- One sheet of the 18 mm high stator core of a drone motor, whose rotor turns outside it.
- Rotor: 28 magnets on a 62.7 mm inside diameter, up to 6,250 rpm.
- Carrier inside: 37.96 mm diameter, with one keyway 3 mm wide and 1 mm deep. The sheets are glued to it and to each other.
- Winding: 24 coils, one on each tooth, eight turns of 1 mm wire, wound in place through the slot mouths. A 0.15 mm insulating coat lines the slots first.
- Torque: 3.4 N m peak, passed to the carrier.
- Wet air and coil heat.
- 2.7 million sheets a year.

With 14 pole pairs at 6,250 rpm the flux alternates at 1,460 Hz. Eddy loss grows with the square of the sheet's thickness, so the sheet is 0.2 mm; at 0.35 mm the loss would be three times as high. The listed M270-35A is a 0.35 mm grade, so thin NO20 strip is ordered instead and stamped in a progressive die, the only sensible way to make millions.

The outside diameter of 62 mm leaves a 0.35 mm air gap. The teeth are 2.8 mm wide. Behind them the yoke is 2.5 mm, more than the half tooth width that flux returning both ways needs. Slot mouths of 2 mm keep 1.7 mm after coating, enough for 1 mm wire to pass.

The bore is 38 mm, with a key 2.9 mm wide that stands 0.8 mm inward. Over the whole stack it takes 3.4 N m / 19 mm = 179 N, or about 12 MPa, so the torque doesn't depend on the bond.

The stamped edges are bare steel. The coat covers them in the slots and the carrier's glue in the bore, but in wet air the outer faces of the teeth would rust in the air gap. Once wound, the core therefore gets a film of class H varnish there, at most 0.05 mm thick, which leaves 0.3 mm of the gap. The bore is plugged meanwhile: the carrier goes in afterwards, with only 0.02 mm of room all round.

The model, in CadQuery:

```python
"""Lamination."""

from math import cos, radians, sin
import cadquery as cq

STATOR_D = 62  # bare steel; varnish on the wound core adds up to 0.05 all round
SHEET_T = 0.2
SLOTS = 24
STATOR_BORE = 38
YOKE_R = 21.5
TOOTH_W = 2.8
SHOE_R = 29.4
SLOT_MOUTH = 2
KEY_W, KEY_DEPTH, KEY_ANGLE = 3, 1, 45


def slot_outline(coat=0):
    """The slot between the teeth at 0 and 15 degrees, open through its mouth, and narrowed by a coat."""
    half, mouth, tip = TOOTH_W / 2 + coat, SLOT_MOUTH / 2 - coat, STATOR_D / 2
    a = radians(180 / SLOTS)
    flank = [(x * cos(a) + half * sin(a), x * sin(a) - half * cos(a)) for x in (YOKE_R + coat, SHOE_R - coat)]
    side = [*flank, (tip - 0.9 - coat, mouth), (tip + 1, mouth)]
    return [(x * cos(a) - y * sin(a), x * sin(a) + y * cos(a)) for x, y in [(x, -y) for x, y in side] + side[::-1]]


slot = cq.Workplane("XY").polyline(slot_outline()).close().extrude(SHEET_T).val()

sheet = (
    cq.Workplane("XY")
    .circle(STATOR_D / 2)
    .circle(STATOR_BORE / 2)
    .extrude(SHEET_T)
    .polarArray(0, 0, 360, SLOTS)
    .eachpoint(lambda loc: slot.moved(loc), combine="cut")
    .polarArray(STATOR_BORE / 2, KEY_ANGLE, 360, 1)
    .rect(2 * (KEY_DEPTH - 0.2), KEY_W - 0.1)
    .extrude(SHEET_T)
)

result = sheet
```
